Job: one side bar of a jointed horse's bit, with a loose cheek ring at its outer end. One part serves left and right, 10,000 a year.

Positions are along X from the mouthpiece's middle, pulled straight.
- Inner neighbour: a closed steel eye, centred at 23.75 mm, of 5 mm round wire with a 7 mm hole. It lies in the XY plane but for a roll of 14° about X, and can't be opened. The bar must fold 45° either way about it.
- Outer neighbour: a ring of 5.5 mm wire, 80 mm on the wire's centre, lying in the XZ plane and centred at 105.25 mm. It must run right round through the bar and swing 90° each way about Z. The ring is closed after threading.

Thickness beside the ring: 16 mm, within 0.5 mm. Pull is 300 N without lasting bend and 1,500 N without parting. Saliva, chewing, no sharp edges.

Two holes, set square to each other, take the neighbours, with a solid taper between. Investment casting in 316 stainless gives the curved bore and eye nearly finished. The eye is cast just open, hooked round its neighbour, pressed shut and TIG welded.

The eye is 18 mm outside with a 9 mm hole, 4.5 mm thick and rounded 2 mm, so it turns inside the 7 mm hole. Its two sides give about 34 mm², or 45 MPa of plain tension at 1,500 N, but the eye also bends over its neighbour. As a ring of 6.75 mm mean radius and 10 mm³ section modulus, it sees 0.318 × 300 × 6.75 / 10 = 64 MPa at 300 N, or about 84 MPa with a factor of 1.3 for its tight curve. Cast 316 yields at about 205 MPa, so no bend lasts. With a plastic modulus of 16.6 mm³ the eye would pull out of shape at about 4 × 205 × 16.6 / 6.75 = 2,000 N, so it holds 1,500 N, provided that the weld goes right through. A neck of about 10 mm feeds it in casting.

The ring's bore is 7.5 mm at the waist, leaving 2 mm of clearance. Its wall curves at 30 mm radius, tighter than the ring's inside at 37.25 mm, so the ring bears on the waist.

The head is round, and its full 16 mm starts 24 mm from the eye's centre. Squared to put metal round the bore's mouths, it would measure 17.3 mm across the shoulders, 0.8 mm over the upper limit, and still only about 13.5 mm over the mouths. The round head measures about 12 mm over the mouths, but there the ring itself comes out, so the thickness beside the ring is taken just inside them. The mouths reach in only to about 27.5 mm, so the bar measures 16 mm all round there, and it has 4.25 mm of wall on each side of the bore's waist.

The part in CadQuery (millimetres):

```python
"""Cannon: the side bar as finished, with its eye closed.

The origin is the eye's centre, 31.5 mm from the mouthpiece's middle.
For the right-hand bar, Y here is the brief's Z, and Z here is its -Y.
"""

import cadquery as cq
from math import acos, atan2, cos, hypot, radians, sin

MOUTH_WIDTH = 125
RING_WIRE = 5.5
HEAD_D = 16
BORE_D = 7.5  # at the waist of the bore, which widens to both mouths
BORE_CURVE = 30  # radius of its wall, a little tighter than the ring, so that the ring bears on the waist
BORE_LIP = 0.8  # rounds both mouths
EYE_X = 31.5  # from the middle of the mouthpiece
EYE_TO_HEAD = 24  # the full thickness starts here, inboard of the bore's mouths
TAPER = [  # round sections from the neck to the tip: distance from the eye, thickness
    (15, 11),
    (17, 11.6),
    (20, 13.8),
    (EYE_TO_HEAD, HEAD_D),
    (27, HEAD_D),
    (30.5, HEAD_D),
    (34, HEAD_D),
    (37.5, 14.4),
    (40, 10.6),
    (41.5, 5.6),
    (42, 1),
]
EYE_TO_NECK = 11
NECK_D = 10
NECK_BLEND = 8
EYE_D = 18
EYE_HOLE = 9
EYE_THICK = 4.5
EYE_ROUND = 2
CHEEK_SLOPE = 17  # the eye's flats rise to the neck
CHEEK_BLEND = 15
JOINT_PLAY = 0.25  # between the tips of two eyes, and between ring and bore
BORE_X = MOUTH_WIDTH / 2 + RING_WIRE + JOINT_PLAY - BORE_D / 2  # pulled straight, the ring lies at the bore's outer wall
EYE_TO_BORE = BORE_X - EYE_X

neck = (EYE_TO_NECK, NECK_D / 2)
tangent = atan2(NECK_D / 2, EYE_TO_NECK) + acos(EYE_D / 2 / hypot(*neck))
on_eye = (EYE_D / 2 * cos(tangent), EYE_D / 2 * sin(tangent))
eye_tip, taper_x, taper_r = (-EYE_D / 2, 0), TAPER[0][0], TAPER[0][1] / 2

# The swell of the eye and the neck
outline = (
    cq.Sketch()
    .arc(eye_tip, (0, EYE_D / 2), on_eye)
    .segment(on_eye, neck)
    .segment((taper_x, taper_r))
    .segment((taper_x, 0))
    .segment(eye_tip)
    .assemble()
    .vertices(cq.selectors.NearestToPointSelector((*neck, 0)))
    .fillet(NECK_BLEND)
    .reset()
)
cannon = cq.Workplane("XY").placeSketch(outline).revolve(360, (0, 0, 0), (1, 0, 0))


# Taper and head
def section(x, thickness):
    """One smooth circle around the x axis."""
    r = thickness / 2
    path = [(r, 0), (r, r), (0, r), (-r, r), (-r, 0), (-r, -r), (0, -r), (r, -r), (r, 0)]
    edges = []
    for i in range(0, 8, 2):
        edge = cq.Edge.makeBezier([cq.Vector(x, y, z) for y, z in path[i : i + 3]])
        edge._geomAdaptor().Bezier().SetWeight(2, cos(radians(45)))  # makes it a quarter circle
        edges.append(edge)
    return cq.Face.makeFromWires(cq.Wire.assembleEdges(edges)).clean().outerWire()


sections = [section(*row) for row in TAPER]
head = cq.Solid.makeLoft(sections)
if abs(sections[0].Vertices()[0].Y) > taper_r / 2:  # the seam stays clear of the bore's mouths
    head = head.rotate(cq.Vector(0, 0, 0), cq.Vector(1, 0, 0), 90)
cannon = cannon.union(cq.Workplane(obj=head))

# Two cheeks flatten the eye and run out in a point at the neck
blend = [
    (CHEEK_BLEND * sin(a), EYE_THICK / 2 + CHEEK_BLEND * (1 - cos(a)))
    for a in (radians(CHEEK_SLOPE / 2), radians(CHEEK_SLOPE))
]
cheek = (
    cq.Workplane("XZ")
    .moveTo(0, EYE_THICK / 2)
    .threePointArc(*blend)
    .polarLine(EYE_D, CHEEK_SLOPE)
    .lineTo(-EYE_D, EYE_D)
    .lineTo(-EYE_D, EYE_THICK / 2)
    .close()
    .extrude(EYE_D, both=True)
)
cannon = cannon.cut(cheek).cut(cheek.mirror("XY"))


def is_cheek_rim(edge):
    box = edge.BoundingBox()
    beside_middle = box.zmin > EYE_THICK / 4 or box.zmax < -EYE_THICK / 4
    return edge.geomType() != "LINE" and box.xmax < taper_x and beside_middle


cannon = cannon.edges().filter(is_cheek_rim).fillet(EYE_ROUND)

# Eye hole
cannon = cannon.cut(
    cq.Workplane(
        obj=cq.Solid.makeCylinder(EYE_HOLE / 2, 2 * EYE_D, cq.Vector(0, 0, EYE_D), cq.Vector(0, 0, -1))
    )
)
wall = cannon.faces(cq.selectors.NearestToPointSelector((0, 0, 0)))
cannon = wall.edges("not %LINE").fillet(EYE_ROUND)

# Square to it the ring's bore, a bell mouth to each side
bore_end = HEAD_D / 2 + 1
mouth_x = EYE_TO_BORE + BORE_D / 2 + BORE_CURVE - (BORE_CURVE**2 - bore_end**2) ** 0.5
bore = (
    cq.Workplane("XY")
    .moveTo(EYE_TO_BORE, -bore_end)
    .lineTo(mouth_x, -bore_end)
    .threePointArc((EYE_TO_BORE + BORE_D / 2, 0), (mouth_x, bore_end))
    .lineTo(EYE_TO_BORE, bore_end)
    .close()
    .revolve(360, (EYE_TO_BORE, 0, 0), (EYE_TO_BORE, 1, 0))
)
cannon = cannon.cut(bore)
cannon = (
    cannon.faces(cq.selectors.NearestToPointSelector((EYE_TO_BORE, 0, 0)))
    .edges()
    .filter(lambda edge: abs(edge.Center().y) > HEAD_D / 8)
    .fillet(BORE_LIP)
)

result = cannon
```
